Two a year are needed of this cross frame, which stands between the electronics bay and the engine bay of a cargo drone. Positions are (sideways from the middle, height above ground) in mm.

- Supports the body's skin, 3 thick, with a 2 mm gap all round. An elastic bed fills the gap under the belly, out to about ±620. Above (±830, 845) the skins lift off, and their screws go into tabs welded to both faces. The skin's outside passes through (0, 1613), (±479, 1390), (±563, 1063), (±830, 845), (±683, 673) and (0, 511).
- Joins welded 6061 truss tubes of 40 mm at (±465, 1320) and (±590, 640) on both faces. Each carries up to 24 kN fore and aft. Braces of 30 mm, with up to 14 kN each, are welded to both faces just below the upper tubes, at (±474, 1272).
- Two 40 mm square engine rails pass through at (±300, 920), and cable looms need 56 × 166 at (±452, 1020).
- A 296 mm shaft coupling passes at (0, 1060).
- Rear-leg hinges are welded to the rear face at (±400, 590); each pair of lugs brings 13 kN, mostly downward and 42 mm behind the face. The lugs run up the face to longerons of 80 × 40 mm, which are welded to it at (±400, 1140). On the front face a welded 30 mm strut backs each hinge at (±400, 600).
- A thin steel fire barrier is screwed to the front face and closes any other opening.
- Low mass.

The tubes are 6061, so the frame is 6061 too and welds to them. It is a flat 6 mm plate, laser-cut in one pass. At two a year a pressed frame with flanges would need a tool that never pays.

The truss tubes meet face to face through the plate, so their 24 kN passes straight across and doesn't bend it. The braces do bend it. They end 4 mm from the upper tubes, and one pulls while the other pushes, so the fore-and-aft parts of their 14 kN, about two thirds of each, add up to 19 kN. That acts 48 mm below the tube's middle: 0.9 kN m, about 1900 MPa in the 80 mm of plate between window and skin. As drawn, the frame misses this need. The braces must be cut to fit the upper tubes and welded to them, with all their middle lines meeting in the plate; the frame itself can then stay as it is. I leave solid metal at those four nodes and at the leg hinges. The plate alone wouldn't hold a hinge: 12 kN downward at 42 mm is 0.5 kN m, about 700 MPa in the 120 mm strip between the windows. The strut in front and the lugs' run up to the longeron take that moment, so neither may be left out.

Elsewhere the plate is opened up, since the steel barrier does the sealing. The middle window is 480 × 760 mm with 120 mm corners and also clears the coupling. A slot above it and four pairs of side windows take out more mass.

The rail openings are 40.5 mm square, so the rails slide through before welding. Fourteen M5 threads hold the barrier. The 6 mm plate gives each about seven turns.

The part in CadQuery (millimetres):

```python
"""Fire frame, drawn lying flat: x is sideways from the middle, y the height above ground, and z runs forward from the rear face."""

import math
from functools import cache
from itertools import pairwise
import cadquery as cq

SIDES = (1, -1)                               # left, right
BOND = 2                                      # the elastic bed between a skin and a frame of the body
SKIN = 3
CENTRE_Y = 1790
FIRE_Y = 3500
NOSE_Y = -1002
DRAFT = math.tan(math.radians(3.5))
HULL = [
    (NOSE_Y, 851, 839, 0.6, 2, (4, 850), (5.5, 848.5), (6.4, 847), (7, 845), (6.4, 843), (5.5, 841.5), (4, 840), 2),
    (-1001, 915, 780, 6, 20, (44, 903), (60, 886), (70, 866), (75, 845), (70, 820), (58, 800), (40, 786), 18),
    (-930, 1005, 722, 13, 45, (92, 982), (126, 940), (146, 900), (154, 855), (146, 805), (122, 765), (84, 734), 38),
    (-780, 1152, 654, 25, 75, (150, 1118), (206, 1042), (244, 975), (259, 885), (244, 800), (204, 725), (140, 674), 62),
    (-540, 1312, 582, 36, 102, (205, 1272), (278, 1160), (332, 1070), (352, 925), (336, 805), (278, 695), (192, 610), 86),
    (-250, 1450, 518, 44, 105, (228, 1400), (322, 1255), (402, 1135), (428, 960), (408, 815), (332, 675), (228, 552), 102),
    (40, 1552, 470, 50, 112, (240, 1512), (330, 1330), (445, 1185), (478, 985), (452, 820), (362, 655), (250, 505), 112),
    (330, 1630, 438, 52, 120, (252, 1600), (325, 1380), (468, 1210), (502, 990), (478, 815), (380, 640), (262, 472), 118),
    (750, 1712, 402, 46, 125, (282, 1665), (385, 1390), (498, 1140), (530, 940), (497, 780), (395, 610), (272, 445), 122),
    (1200, 1760, 380, 34, 135, (318, 1690), (450, 1390), (518, 1030), (566, 875), (515, 730), (425, 605), (275, 450), 122),
    (1600, 1778, 370, 24, 145, (348, 1690), (492, 1380), (535, 930), (615, 845), (535, 740), (490, 620), (290, 490), 125),
    (1900, 1780, 368, 22, 150, (362, 1685), (512, 1370), (560, 890), (730, 845), (604, 780), (585, 620), (320, 545), 140),
    (2300, 1768, 378, 20, 160, (375, 1668), (520, 1350), (585, 885), (850, 845), (758, 790), (745, 570), (370, 560), 170),
    (2750, 1738, 415, 20, 175, (390, 1635), (525, 1320), (600, 880), (900, 845), (780, 795), (765, 535), (380, 530), 190),
    (3200, 1672, 472, 20, 200, (412, 1580), (528, 1275), (605, 880), (915, 845), (728, 800), (710, 515), (400, 510), 200),
    (3500, 1615, 508, 21, 230, (432, 1540), (528, 1245), (600, 882), (820, 845), (688, 805), (670, 535), (410, 534), 200),
    (4250, 1440, 640, 19, 280, (456, 1388), (522, 1165), (575, 880), (712, 845), (632, 815), (625, 670), (410, 662), 200),
    (4800, 1305, 758, 16, 340, (474, 1258), (510, 1090), (545, 870), (642, 845), (590, 824), (570, 785), (410, 775), 200),
    (5120, 1222, 822, 13, 400, (480, 1197), (503, 1055), (528, 868), (598, 845), (555, 829), (520, 828), (410, 827), 100),
    (5450, 1150, 822, 11, 410, (480, 1128), (500, 1020), (520, 884), (555, 845), (515, 829), (490, 828), (410, 827), 100),
    (5900, 1058, 822, 11, 410, (476, 1040), (496, 985), (516, 928), (555, 845), (515, 829), (490, 828), (410, 827), 100),
    (6200, 1002, 822, 11, 410, (472, 990), (492, 975), (512, 958), (555, 845), (515, 829), (490, 828), (410, 827), 100),
    (6400, 980, 822, 11, 410, (470, 979), (490, 978), (510, 978), (555, 845), (515, 829), (490, 828), (410, 827), 100),
]
BLEND = [(CENTRE_Y, 0, 0, 0, 0, 0), (1820, 0, 0, 0, 0, 0), (1900, 31, 11, 3, 26, 6), (1990, 97, 26, 9, 70, 18),
         (2080, 188, 33, 19, 114, 31), (2190, 262, 32, 30, 149, 42), (2360, 296, 30, 38, 170, 52), (2650, 245, 22, 28, 142, 39),
         (2950, 121, 9, 7, 78, 17), (3170, 11, 0, 0, 21, 0), (3330, 0, 0, 0, 0, 0), (FIRE_Y, 0, 0, 0, 0, 0)]
FRAME = 6
FIREWALL = 0.5
SLIP = 0.1
WAY = 0.25
WAY_SET = WAY - SLIP                          # each way lies so far off its tube, which is welded where it rests
FIRE_FRAME_Y = FIRE_Y + FRAME / 2             # rear face
BOX = 40
RAIL = (300, 920)
DUCT_WAY = (452, 1020, 56, 166)
FIRE_TAPS = [(s * x, z) for x, z in ((100, 590), (300, 640), (640, 850), (270, 1060), (440, 1180), (100, 1410), (300, 1500)) for s in SIDES]


def xy(line):
    return [(p.real, p.imag) for p in line]


def fair(corners, passes=3):
    """Cuts the corners of a control polygon until it is a fair curve; both ends stay."""
    for _ in range(passes):
        cuts = [a + (b - a) * f for a, b in pairwise(corners) for f in (0.25, 0.75)]
        corners = [corners[0], *cuts[1:-1], corners[-1]]
    return corners


def between(rows, u):
    """The row at station u, on the fair curves that the table's rows control."""
    rows = [[complex(*v) if isinstance(v, tuple) else v for v in row] for row in rows]
    knots = [rows[0], *([(p + q) / 2 for p, q in zip(a, b)] for a, b in pairwise(rows[1:-1])), rows[-1]]
    k = sum(u > knot[0] for knot in knots[1:-1])
    a, b, c = knots[k], rows[k + 1], knots[k + 1]
    run, bow = b[0] - a[0], a[0] - 2 * b[0] + c[0]
    s = (u - a[0]) / (run + math.sqrt(max(run * run + bow * (u - a[0]), 0)))
    return [p * (1 - s) ** 2 + q * 2 * s * (1 - s) + r * s * s for p, q, r in zip(a, b, c)]


def inset(line_at, u, depth, reach=0):
    """The section at u, depth under the surface that lies to the right of line_at(u); it stays clear for reach each way."""
    @cache
    def lie(back):
        line, ahead = line_at(u - back), line_at(u - back + 0.1)
        ways = [(b - a) / abs(b - a) for a, b in pairwise(line)]
        inward = [-1j * (a + b) / (1 + (a / b).real) for a, b in zip(ways[:1] + ways, ways + ways[-1:])]
        return [(p, n, ((p - q) / n).real * abs(n) * 10) for p, q, n in zip(line, ahead, inward)]

    backs = [round(4 * depth * k / math.hypot(1, k)) / 4 for *_, k in lie(0)]
    return [p + n * (depth * math.hypot(1, k) - back * k + reach * abs(k)) for j, back in enumerate(backs) for p, n, k in [lie(back)[j]]]


def blend(y):
    return between(BLEND, min(max(y, CENTRE_Y), FIRE_Y))[1:]


def chine_edge(chine, rise, toward):
    """The corners that round the chine; they rise (or fall) by so much, and lean toward a point."""
    r, corner = abs(rise), chine + 1j * rise
    lean = (toward - corner) / abs(toward - corner)
    return [chine, chine + 0.45j * rise - min(0.6, r / 30), corner + 0.55 * r * lean, corner + 1.7 * r * lean + 0.15j * rise]


def back_line(y):
    """From the crown to the chine."""
    _, crown, _, r, deck, shoulder, waist, foot, chine, *_ = between(HULL, y)
    wider, thicker, _, lift, _ = blend(y)
    foot += 1j * lift
    edge = chine_edge(chine + wider, r + thicker, foot)
    flat = min(DRAFT, (crown - shoulder.imag) / shoulder.real)
    return fair([1j * crown, complex(deck, crown - deck * flat), shoulder, waist, foot, *edge[::-1]])


def belly_line(y):
    """From the chine to the keel."""
    _, _, keel, r, *_, chine, tuck, bilge, shelf, garboard = between(HULL, y)
    wider, _, thicker, _, drop = blend(y)
    tuck -= 1j * drop
    flat = min(DRAFT, (shelf.imag - keel) / shelf.real)
    return fair([*chine_edge(chine + wider, -r - thicker, tuck), tuck, bilge, shelf, complex(garboard, keel + garboard * flat), 1j * keel])


def side_line(y):
    return back_line(y) + belly_line(y)[1:]


def skin_section(rear, thickness, gap=BOND):
    """What a frame may fill of the body."""
    crown, *side, keel = inset(side_line, rear - thickness / 2, SKIN + gap, thickness / 2)
    return xy([1j * crown.imag, *side, 1j * keel.imag, *(-p.conjugate() for p in side[::-1])])


def twins(x, z):
    """A place off the middle, and its mirror image."""
    return [(s * x, z) for s in SIDES]


result = cq.Workplane("XY").polyline(skin_section(FIRE_FRAME_Y, FRAME + FIREWALL)).close().extrude(FRAME)

# openings on the middle
result = result.cut(cq.Workplane("XY").center(0, 1000).rect(480, 760).extrude(FRAME).edges("|Z").fillet(120))
result = result.pushPoints([(0, 1500)]).slot2D(520, 130).cutBlind(FRAME)

# ways for the rails
x, z = RAIL
result = result.pushPoints(twins(x, z + WAY_SET)).rect(BOX + 2 * WAY, BOX + 2 * WAY).cutBlind(FRAME)

# upright slots on both sides
for x, z, w, h in (DUCT_WAY, (345, 1320, 150, 270), (540, 790, 150, 210), (305, 775, 80, 200), (345, 1035, 100, 150)):
    result = result.pushPoints(twins(x, z)).slot2D(h, w, 90).cutBlind(FRAME)

# tapped holes
result = result.pushPoints(FIRE_TAPS).circle(5 / 2).cutBlind(FRAME)
```
